A toothed sector turns the index finger of a prosthetic hand. Datum: the knuckle's axis; angles count from the finger's direction toward the palm.

It meets a brass pinion of 17 teeth, module 1, 20°, 20.5 mm away. In the finger's own frame the pinion travels from 216° with the finger straight to 126° with it closed. At stall the pinion pushes with 141 N, and the finger takes 1.5 N m.

The fixed shaft is 3 mm. Along it there are 4.25 mm between the palm's lug and a 3 × 8 × 3 ball bearing, which wants a shoulder for its outer ring; its inner ring stands still. The finger is printed resin, good for about 45 MPa. It has a slot 8.6 mm wide, running 11 mm out from the axis at 0°, a round room 10.6 mm across about the axis, an opening for the teeth from 103° to 290°, and a 2.3 mm hole parallel to the axis, 7.7 mm out at 0°.

Five a year, dry air, some grease.

Metal teeth have to hand 1.5 N m to a plastic finger, so the joint between them matters as much as the teeth.

The sector is 4 mm thick, which leaves 0.25 beside the lug. The teeth see 141 / (4 × 1 × 0.34) = 104 MPa; stainless 304 carries that and doesn't rust. Eight teeth reach 13° or more past both ends of travel; a full wheel would only take room from the finger.

A key 8.4 mm wide and 10.5 mm long lies in the finger's slot. The sector runs on the shaft with a 3.1 bore, so the gear's side force stays there and the key bears only torque: about 1500 / 6.4 = 235 N on 26 mm², or 9 MPa on the resin. An M2 screw holds it sideways.

The bore is countersunk to 5.6 mm on the bearing's side, so the face touches only the outer ring. The blank is cut by laser, drilled and tapped in a jig, then hobbed on its reamed bore.

CAD program (OpenSCAD, mm):

```openscad
/*
Index sector. The knuckle's axis is z, the finger points along y and the palm lies toward -x; z = 0 is the face beside the lug.

INDEX_KNUCKLE and INDEX_SERVO are places in the hand, whose z runs toward the fingers and whose palm looks along -y.
*/

$fn = 96;

INDEX_POSE = 38;
SHAFT_FREE = 3.1;
SMALL_D = 2;
BEARING_W = 3;
KNUCKLE_Y = -7;
INDEX_KNUCKLE = [-26.5, KNUCKLE_Y, 123];
INDEX_SERVO = [17.3, 5, 106.4];
MODULE = 1;
SECTOR_TEETH = 24;
BACKLASH = 0.1;
SECTOR_SPAN = [-4.4, 3.4];
TOOTH_FILLET = 0.3;
DRUM_HALF = 9.35;
GEAR_X = [2.35, DRUM_HALF - BEARING_W];      // the sector is the shoulder of one bearing
GEAR_HUB = 4.7;
GEAR_KEY = [8.4, 10.5];
GEAR_RELIEF = 5.6;
GEAR_SCREW_Z = 7.7;
FAR = 200;
eps = 0.01;

// The point [x, y] that lies r from the origin, turned from y toward the palm, at -x.
function turn(r, angle) = [-r * sin(angle), r * cos(angle)];

MESH_ANGLE = 180 + atan2(INDEX_SERVO[1] - KNUCKLE_Y, INDEX_KNUCKLE[2] - INDEX_SERVO[2]);

// A hole along z, through a part of height h.
module hole(d, h) {
    translate([0, 0, -eps]) cylinder(d = d, h = h + 2 * eps);
}

// A chamfer on the upper mouth of a hole.
module lead_in(d, mouth, size = 0.3) {
    translate([0, 0, mouth - 2 * size])
        cylinder(r1 = d / 2 - size, r2 = d / 2 + size + eps, h = 2 * size + eps);
}

// A wedge between two angles.
module fan(start, end, r = 60) {
    polygon(concat([[0, 0]], [for (k = [0:4]) turn(r, start + (end - start) * k / 4)]));
}

function involute(a) = tan(a) - a * PI / 180;

// Involute teeth, 20 degrees, with rounded roots; one points at the angle phase.
module gear_outline(teeth, phase) {
    pitch = MODULE * teeth / 2;
    pressure = 20;
    base = pitch * cos(pressure);
    root = pitch - 1.25 * MODULE;
    tip = pitch + MODULE;
    steps = 12;
    radii = concat([root], [for (k = [0:steps]) base + (tip - base) * pow(k / steps, 1.5)]);
    half = [for (r = radii)
        ((PI * MODULE - BACKLASH) / (4 * pitch) + involute(pressure)
            - involute(acos(min(base / r, 1)))) * 180 / PI];
    last = len(radii) - 1;

    offset(r = -TOOTH_FILLET) offset(delta = TOOTH_FILLET)
        polygon([
            for (k = [0:teeth - 1], side = [-1, 1], i = [0:last])
                let (j = side < 0 ? i : last - i)
                    turn(radii[j], phase + k * 360 / teeth + side * half[j])
        ]);
}

// The angles of the two gaps in which the sector ends. With the finger bent by INDEX_POSE, a tooth points at the pinion.
sector_edges = [for (k = SECTOR_SPAN) MESH_ANGLE - INDEX_POSE + k * 360 / SECTOR_TEETH];

// Flat, with its key along y. It runs on the shaft, so that the key bears only the torque
thickness = GEAR_X[1] - GEAR_X[0];

module sector() {
    difference() {
        linear_extrude(height = thickness)
            intersection() {
                union() {
                    intersection() {
                        translate([-GEAR_KEY[0] / 2, 0]) square([GEAR_KEY[0], FAR]);
                        circle(r = GEAR_KEY[1]);
                    }
                    circle(r = GEAR_HUB);
                    fan(sector_edges[0], sector_edges[1]);
                }
                gear_outline(SECTOR_TEETH, MESH_ANGLE - INDEX_POSE);
            }
        hole(SHAFT_FREE, thickness);
        lead_in(SHAFT_FREE, thickness, (GEAR_RELIEF - SHAFT_FREE) / 2);       // clears the bearing's inner ring
        translate([0, GEAR_SCREW_Z, 0]) hole(SMALL_D, thickness);
    }
}

sector();
```
